In a pneumatic gripper, this piece turns the piston's stroke into the travel of three jaws, both ways. Datum: gripper axis, at the plane of the jaws' undersides, jaws shut.

- Jaws at 0, 120, 240°: each has a T-slot leaning 36.5° from the axis, inward going up. Its floor meets the datum plane at radius 22. Slot 10.4 wide, 3.5 deep; lips 3.5 thick, 5.4 apart. Rising 13.5 mm must open each jaw 10 mm, with little lost motion.
- Housing: pocket floor at −4, its walls a 26 mm circle and a 14 mm slot under each jaw; 16 H7 rod bore from −4 to −12, with an X-ring.
- Cover: underside at +18.7.
- Piston: 16 mm seat, 4.5 deep, floor at −30; M8 screw entering 9 mm.
- Force at 6 bar: 1,750 N down, 1,870 N up; a third more at 8 bar.
- For assembly, it drops into the slots from above.
- Greased; 500 a year.

Each jaw takes a third of the pull, 583 N at 6 bar, which without friction is 980 N square to the ramp. I give each of three arms a T-hook 10 mm wide on a 5 mm web. Its two wings bear on 4.6 mm of lip, at 38 MPa, or 51 MPa at 8 bar, when the jaws are shut and only 5.6 mm of length is engaged. That is a sliding contact, so the steel is 16MnCr5, case-hardened, with both flanks of each hook ground to 0.02 mm of play. The hooks are milled on an angle fixture.

The room from pocket floor to cover, less the stroke, is 9.2 mm. The head is 8 mm high, with 0.5 mm left below and 0.7 above. The hooks' lower ends have lead-ins for finding the slots.

Head and rod are one piece, so the M8 screw is the only joint between hooks and piston. The rod is 15.94 mm across and 26.5 long, tapered at its end to spare the seal, and relieved under the head for the grinding wheel. A pocket in the top holds grease.

The model, in CadQuery:

```python
"""Wedge, drawn from the underside of its head, which lies 3.5 mm below the datum when the jaws are shut."""

from math import atan2, cos, hypot, radians, sin, tan
import cadquery as cq

JAW_ANGLES = (0, 120, 240)
JAW_STROKE = 10
PISTON_STROKE = 13.5
RATIO = JAW_STROKE / PISTON_STROKE
RAMP = atan2(JAW_STROKE, PISTON_STROKE)  # lean of the hooks from the axis, in radians
LEAD = 0.3  # chamfer on the mouths of seats and threads
EDGE = 0.3
PITCH = {3: 0.5, 5: 0.8, 6: 1, 8: 1.25}  # ISO 261 coarse threads
TAP_DRILL = {3: 2.5, 5: 4.2, 6: 5, 8: 6.8}
RUN_OUT = 2  # pitches that a blind hole is drilled beyond its thread
FLAT_R = 54  # radius of the jaws' outer ends when shut
LOWER_H = 36
SEAL_LEAD_R, SEAL_LEAD_L = 0.8, 2.2  # 20 degree lead-in for the rod seal
FLOOR_T = 6
GUIDE_Z = 12
NECK_W = 14
POCKET_Z = 8
ROD_BORE = 16  # H7 before anodising
GUIDE_PLAY = 0.06  # anodising leaves 0.035 of it; each jaw and the rod are ground to suit their guides
RAMP_X = -32  # from the jaw's outer end to where the floor of the hook's slot meets the jaw's underside
HOOK_SLOT_T = 3.5
LIP_T = 3.5
HOOK_LEAD, HOOK_LEAD_ANGLE, HOOK_LEAD_R = 0.5, 120, 0.25  # chamfer round the slot's mouth and the hook's lower end
HEAD_D, HEAD_H, HEAD_GAP = 48, 8, 0.5  # the gap stays under the head when shut
HOOK_W, WEB_W, HOOK_GROOVE = 10, 5, LIP_T + 0.6
HOOK_PLAY = 0.02  # at each of the hook's two ground flanks
HOOK_T = HOOK_SLOT_T - 2 * HOOK_PLAY
ARM_FILLET = 18
ROD_D = ROD_BORE - GUIDE_PLAY
ROD_RELIEF_D, ROD_RELIEF_W = 15.4, 2  # run-out for the grinding wheel
ROD_THREAD = 12
HEAD_HOLE_D, HEAD_HOLE_DEPTH = 8, 4  # pocket that holds a store of grease
PISTON_H = LOWER_H - FLOOR_T - PISTON_STROKE
ROD_SEAT_DEPTH = 4.5
JAW_Z = LOWER_H + GUIDE_Z
WEDGE_Z = LOWER_H + POCKET_Z + HEAD_GAP
ROD_L = WEDGE_Z - (FLOOR_T + PISTON_H - ROD_SEAT_DEPTH)
HEEL_X = FLAT_R + RAMP_X - (HOOK_PLAY + HOOK_T) / cos(RAMP) + RATIO * (JAW_Z - WEDGE_Z - HOOK_LEAD)  # lower end of the wings' flanks
HOOK_MOUTHS = [(HEEL_X - HOOK_GROOVE, x, *sorted((side * w / 2, side * NECK_W / 2))) for x, w in ((HEEL_X, WEB_W), (HEAD_D / 2, HOOK_W)) for side in (-1, 1)]

# The section across a ramp: its x is the ramp's outward normal, its z runs up the ramp
WEDGE_RAMP = cq.Plane(
    origin=(FLAT_R + RAMP_X, 0, JAW_Z - WEDGE_Z),
    xDir=(cos(RAMP), 0, sin(RAMP)),
    normal=(-sin(RAMP), 0, cos(RAMP)),
)


def about(angle, body):
    """The body in the frame of the jaw that lies at this angle round the axis."""
    return body.rotate((0, 0, 0), (0, 0, 1), angle)


def hook_lead(x0, x1, y0, y1):
    """The funnel that leads up from z = 0 into an opening."""
    flare = HOOK_LEAD * tan(radians(HOOK_LEAD_ANGLE / 2))
    mouth, throat = (
        cq.Sketch().rect(x1 - x0 + 2 * grow, y1 - y0 + 2 * grow).vertices().fillet(HOOK_LEAD_R + grow)
        for grow in (flare, 0)
    )
    return (
        cq.Workplane("XY", origin=((x0 + x1) / 2, (y0 + y1) / 2, 0))
        .placeSketch(mouth, throat.moved(cq.Location(cq.Vector(0, 0, HOOK_LEAD))))
        .loft(ruled=True)
    )


def wedge_star():
    """The wedge's head: three arms that blend into one another."""
    arm = cq.Workplane("XY").box(HEAD_D, HOOK_W, HEAD_H, centered=(False, True, False))
    star = arm
    for a in JAW_ANGLES[1:]:
        star = star.union(about(a, arm))
    return (
        star.edges("|Z")
        .filter(lambda e: hypot(e.Center().x, e.Center().y) < HOOK_W)
        .fillet(ARM_FILLET)
        .intersect(cq.Workplane("XY").circle(HEAD_D / 2).extrude(HEAD_H))
    )


wedge = wedge_star()

# Each arm ends in a T-hook: its chamfered back opens the jaw, its two wings close it
hook_section = (
    cq.Sketch()
    .push([(HEAD_D / 2 - HOOK_PLAY, 0)])
    .rect(HEAD_D, 2 * HOOK_W)
    .reset()
    .push([(-HOOK_PLAY, -HOOK_W / 2), (-HOOK_PLAY, HOOK_W / 2)])
    .regularPolygon(EDGE, 4)
    .reset()
    .push([(-HOOK_PLAY - HOOK_T - HOOK_GROOVE / 2, side * (WEB_W + HOOK_W / 2) / 2) for side in (-1, 1)])
    .rect(HOOK_GROOVE, HOOK_W / 2)
    .reset()
    .clean()
)
hook_cut = (
    cq.Workplane(WEDGE_RAMP)
    .workplane(offset=-2 * HEAD_H)
    .placeSketch(hook_section)
    .extrude(4 * HEAD_H)
)
for a in JAW_ANGLES:
    wedge = wedge.cut(about(a, hook_cut))
for mouth in HOOK_MOUTHS:
    funnel = hook_lead(*mouth)
    for a in JAW_ANGLES:
        wedge = wedge.cut(about(a, funnel))

# Rod, with a lead-in for its seal
rod = (
    cq.Workplane("XZ")
    .polyline([
        (0, 0), (0, -ROD_L), (ROD_D / 2 - SEAL_LEAD_R, -ROD_L), (ROD_D / 2, SEAL_LEAD_L - ROD_L),
        (ROD_D / 2, -ROD_RELIEF_W), (ROD_RELIEF_D / 2, -ROD_RELIEF_W), (ROD_RELIEF_D / 2, 0),
    ])
    .close()
    .revolve(360, (0, 0, 0), (0, 1, 0))
)
wedge = wedge.union(rod)

# Blind metric thread with its run-out
wedge = (
    wedge.faces("<Z").workplane()
    .cboreHole(TAP_DRILL[8], 8, ROD_THREAD, ROD_THREAD + RUN_OUT * PITCH[8])
    .faces("<Z").edges(cq.selectors.RadiusNthSelector(0)).chamfer(LEAD)
)
wedge = (
    wedge.faces(">Z").workplane()
    .hole(HEAD_HOLE_D, HEAD_HOLE_DEPTH)
    .faces(">Z").edges(cq.selectors.RadiusNthSelector(0)).chamfer(LEAD)
)

result = wedge
```
